This part carries a gearbox whose pinion runs on a rack, and lets the fitter set the backlash.

Datum: the pinion's axis, on the machine's mounting face. The rack lies in the +y direction.
- Mounting face: flat, with a 62 mm window round the axis and M8 threads at x ±78, y ±28.
- Gearbox: 90 mm round, 60 mm pilot 3 mm long, four M6 threads 13 mm deep on a 75 mm circle at 45 degrees. It stands on the side away from the machine.
- The gearbox's motor flange, 130 mm square, overhangs from 75 mm above its seat.
- The pinion, 51 mm over its teeth, passes through towards the rack.
- Adjustment: 2 mm each way in y.
- Room: screw heads on the machine begin 53 mm from the axis in +y.
- Load: tooth force of 2.8 kN along the rack, 1.1 kN away from it and 1.0 kN either way along the pinion's axis.
- 360 a year.

The plate must slide for backlash and then hold by friction. In the plate's plane the tooth forces add up to √(2.8² + 1.1²) = 3.0 kN, which needs 3,000 / (4 x 0.15) = 5 kN in each of four M8 screws. They can give about three times that, which also covers the force along the axis and the twist from the pinion's offset. Their slots are 9 mm wide and allow 4 mm of shift along y. At x ±78 the screw heads stand outside the motor's 130 mm flange, so a key reaches them with the motor on.

I mill it from 12 mm S235 and zinc-plate it. The 60 mm bore goes right through: it centres the gearbox's pilot and lets the pinion pass.

The gearbox screws enter from the machine's side. They sit outside the 62 mm window, so their 6 mm heads must sink; the counterbores are 6.5 mm deep. The plate is 180 x 96 mm. Shifted fully towards the rack it reaches 50 mm, short of the screw heads at 53 mm.

CAD program (FreeCAD, mm):

```python
"""Drive plate."""

import math
import FreeCAD as App
import Part
from FreeCAD import Vector


def both(*values):
    return sorted(sign * v for v in values for sign in (-1, 1))


def grid(xs, ys):
    return [(x, y) for x in xs for y in ys]


def ring(circle, angles=(45, 135, 225, 315)):
    return [(circle / 2 * math.cos(math.radians(a)), circle / 2 * math.sin(math.radians(a))) for a in angles]


CLEARANCE = {3: 3.4, 4: 4.5, 5: 5.5, 6: 6.6, 8: 9, 10: 11, 12: 13.5}
COUNTERBORE = {4: 8, 6: 11, 8: 15}
LEAD_IN = 0.5
DRIVE_PLATE = (180, 96, 12)
DRIVE_SHIFT = 4
DRIVE_SCREWS = grid(both(78), both(28))
GEARBOX_PILOT = 60
GEARBOX_SCREWS = ring(75)
GEARBOX_SINK = 6.5


def plate(length, width, thickness, radius):
    box = Part.makeBox(length, width, thickness, Vector(-length / 2, -width / 2, 0))
    corners = [e for e in box.Edges if abs(e.tangentAt(e.FirstParameter).z) > 0.99]
    return box.makeFillet(radius, corners)


def slot(x, y, shift, d, depth):
    r, h = d / 2, shift / 2
    a, b = Vector(x + r, y - h, 0), Vector(x + r, y + h, 0)
    c, e = Vector(x - r, y + h, 0), Vector(x - r, y - h, 0)
    outline = Part.Wire([
        Part.LineSegment(a, b).toShape(),
        Part.Arc(b, Vector(x, y + h + r, 0), c).toShape(),
        Part.LineSegment(c, e).toShape(),
        Part.Arc(e, Vector(x, y - h - r, 0), a).toShape(),
    ])
    return Part.Face(outline).extrude(Vector(0, 0, depth))


def holes(body, points, d, depth):
    return body.cut([Part.makeCylinder(d / 2, depth, Vector(x, y, 0)) for x, y in points])


def sunk_holes(body, points, size, depth, sink):
    body = holes(body, points, CLEARANCE[size], depth)
    return holes(body, points, COUNTERBORE[size], sink)


def seat(body, d, depth):
    """A bore with its lead-in."""
    body = holes(body, [(0, 0)], d, depth)
    rims = [e for e in body.Edges if isinstance(e.Curve, Part.Circle) and abs(e.Curve.Radius - d / 2) < 1e-6]
    return body.makeChamfer(LEAD_IN, rims)


part = plate(*DRIVE_PLATE, 6)
for x, y in DRIVE_SCREWS:  # slots set the backlash
    part = part.cut(slot(x, y, DRIVE_SHIFT, CLEARANCE[8], DRIVE_PLATE[2]))
part = seat(part, GEARBOX_PILOT, DRIVE_PLATE[2])
part = sunk_holes(part, GEARBOX_SCREWS, 6, DRIVE_PLATE[2], GEARBOX_SINK)

result = part
Part.show(result)
```
